A mobile machine's hydraulic tank needs its back and its roof; a U-shaped wall already closes the front and both sides. Thirty a year.

Datum: centre of the tank's floor; x back, z up.

- Mating wall: inner faces at y = ±345 and x = -155, inside corners of 7 mm radius. Back face at x = 155, roof at z = 800.
- Roof fittings, all at x = 0: filler at y = -150; return filter at y = 150, with a 110 mm bowl and four M8 screws on 164 mm; M20 x 1.5 breather at y = -280.
- Back fittings: suction at y = 200 and drain manifold at y = -200, both at z = 90; M20 x 1.5 drain plug at y = -300, z = 25.
- Filler, suction and manifold have 56 mm spigots and three M6 screws on 112 mm.
- Oil stands up to z = 680. No leaks under constant vibration.

Every seam in an oil tank is a possible leak, so back and roof are one sheet with a single bend between them. The sheet is 690 mm wide and fills the space between the side walls. It is laser-cut from S235, bent to a 10 mm inside radius, and welded to its neighbours round the edge.

The fittings set the thickness. In 6.35 mm sheet the M6 and M8 flange screws and the M20 x 1.5 ports get threads of their own, so I need no welded bosses. These holes go right through, and the six M6 ones for suction and manifold lie below the oil level, where oil would creep out along the threads. Every screw is therefore set with a sealing threadlocker, which also keeps it from shaking loose. The three flanged spigots have 60 mm holes, and the filter's bowl has one of 115 mm.

The front corners of the roof are rounded to 8 mm, because the wall's inside corners have a 7 mm radius and a square corner would foul them. The drain plug sits 25 mm above the floor and so empties nearly all the oil. Holes are tapped after bending.

The model, in CadQuery:

```python
"""Oil tank body."""

import cadquery as cq

T5 = 4.76
T6 = 6.35
BEND_R = {T5: 7, T6: 10}
PORT = 20
FILLER_BORE = 60
FILLER_PCD = 112
OIL_TANK = (310, 690, 800)
OIL_FILLER_Y, OIL_FILTER_Y, OIL_PORT = -150, 150, (200, 90)
OIL_VENT_Y = -280
OIL_DRAIN = (-300, 25)
FILTER_PCD = 164
FILTER_HOLE = 115
DRAIN_PORT = (-200, 90)


def facing(point, way, x_dir):
    return cq.Workplane(cq.Plane(origin=point, xDir=x_dir, normal=way))


X = (1, 0, 0)
Z = (0, 0, 1)

depth, width, height = OIL_TANK
inner_r = BEND_R[T6]
outer_r = inner_r + T6

body = (
    cq.Workplane("XZ")
    .moveTo(depth / 2, 0)
    .lineTo(depth / 2, height - outer_r)
    .tangentArcPoint((-outer_r, outer_r))
    .lineTo(-depth / 2, height)
    .lineTo(-depth / 2, height - T6)
    .lineTo(depth / 2 - outer_r, height - T6)
    .tangentArcPoint((inner_r, -inner_r))
    .lineTo(depth / 2 - T6, 0)
    .close()
    .extrude(width / 2, both=True)
    .edges("|Z")
    .edges("<X")
    .fillet(BEND_R[T5] + 1)
)

for flange in (
    facing((0, OIL_FILLER_Y, height), Z, X),
    facing((depth / 2, *OIL_PORT), X, Z),
    facing((depth / 2, *DRAIN_PORT), X, Z),
):
    body = (
        body.copyWorkplane(flange)
        .pushPoints([(0, 0)])
        .hole(FILLER_BORE)
        .polarArray(FILLER_PCD / 2, 60, 360, 3)
        .hole(6)
    )

body = (
    body.copyWorkplane(facing((0, OIL_FILTER_Y, height), Z, X))
    .pushPoints([(0, 0)])
    .hole(FILTER_HOLE)
    .polarArray(FILTER_PCD / 2, 45, 360, 4)
    .hole(8)
)

for port in (facing((0, OIL_VENT_Y, height), Z, X), facing((depth / 2, *OIL_DRAIN), X, Z)):
    body = body.copyWorkplane(port).pushPoints([(0, 0)]).hole(PORT)

result = body
```
